Water and coolant mist must not pass the joint between a motor's rear housing and its encoder cover, which moulded stops hold 0.8 mm apart. About the axis, the joint is bounded inside by a 69.6 mm pilot and outside by the cover's cross-shaped rim, 79.2 mm over its flats with hollow corners. Four stop rings of 5.8 mm pass through the joint at (20.7, 34.4) and its quarter turns. Four 7 mm screw heads stand in it at (-21.5, 35.3) and its quarter turns, and they must stay on the wet side. The cover bears on the joint with a wall 2.2 mm wide, which passes inside the screw heads, 4.1 mm from their axes, and widens round the stop rings. Eight blind pockets of 4.6 mm open in the housing's face, at (±13.7, 35.1) and their quarter turns. The joint may reach 100 °C; 20,000 are needed a year.

Both faces are flat, so a flat seal will do, cut from NBR sheet on a steel-rule die. Sheet of 1 mm closed to 0.8 mm gives a 20% squeeze, and the stops keep it there however hard the screws are driven. They can't make up for thin sheet: at the common ±0.2 mm the thinnest would not be squeezed at all. The sheet must therefore be ordered to ±0.1 mm, which gives 11 to 27%.

The inner edge is a circle 0.1 mm outside the pilot, which centres the gasket during assembly. The outer edge follows the cover's rim. Holes of 6.2 mm clear the stop rings and leave a land of about 2.1 mm towards the pilot, and of 1.6 mm towards the nearest pocket in the housing.

At the four screw heads I cut the gasket away to its outer edge. The cover's wall passes inside them, so a closed hole would only leave a loose strip outside each head, 0.5 mm wide at its thinnest, that seals nothing. The notch follows each head with 0.1 mm to spare and keeps 2.8 mm of rubber between it and the pilot. Not all of that is squeezed: the cover's wall begins 4.1 mm from the head's axis, and the nearest pocket 5.5 mm from it. That leaves 1.4 mm, the narrowest place of the seal, and the first place to look for leaks when the motor is sprayed.

The part in CadQuery (millimetres):

```python
"""Cover gasket."""

import math
import cadquery as cq

SQUARE = 80
HALF = SQUARE / 2
LOBE = 26  # half width of each flat side
LOBE_R = 3.5
HOLLOW_R = 8  # the corner hollows give room to M5 mounting bolts
TIE = (-21.5, 35.3)  # one of the four M4 screws at each end of the frame
NOTCH_W = 8.2
PILOT_D = 69.6
GASKET_T = 1
STOP_HOLE = 6.2
COVER_IN = 0.4
COVER_SCREW = (20.7, 34.4)


def turned(point, angle):
    c, s = math.cos(math.radians(angle)), math.sin(math.radians(angle))
    return (point[0] * c - point[1] * s, point[0] * s + point[1] * c)


def fourfold(point):
    return [turned(point, 90 * k) for k in range(4)]


COVER_SCREWS = fourfold(COVER_SCREW)


def cross(thickness, inset=0.0):
    """The outline with four flat sides and four hollow corners."""
    half, lobe = HALF - inset, LOBE - inset
    corner = [(half, lobe), (lobe, lobe), (lobe, half)]
    reach = lobe + 1
    return (
        cq.Workplane("XY")
        .polyline([turned(p, 90 * k) for k in range(4) for p in corner])
        .close()
        .extrude(thickness)
        .edges("|Z and (>X or <X or >Y or <Y)")
        .fillet(LOBE_R - inset)
        .edges("|Z")
        .edges(cq.selectors.BoxSelector((-reach, -reach, -1), (reach, reach, thickness + 1)))
        .fillet(HOLLOW_R + inset)
    )


notches = (
    cq.Workplane("XY")
    .pushPoints(fourfold((TIE[0] - 1, TIE[1] + 1)))
    .rect(NOTCH_W + 1, NOTCH_W + 1)
    .extrude(GASKET_T)
    .edges("|Z")
    .fillet(3.6)
)

gasket = (
    cross(GASKET_T, COVER_IN)
    .faces(">Z")
    .workplane(origin=(0, 0, 0))
    .hole(PILOT_D + 0.2)
    .cut(notches)
    .faces(">Z")
    .workplane(origin=(0, 0, 0))
    .pushPoints(COVER_SCREWS)
    .hole(STOP_HOLE)
)

result = gasket
```
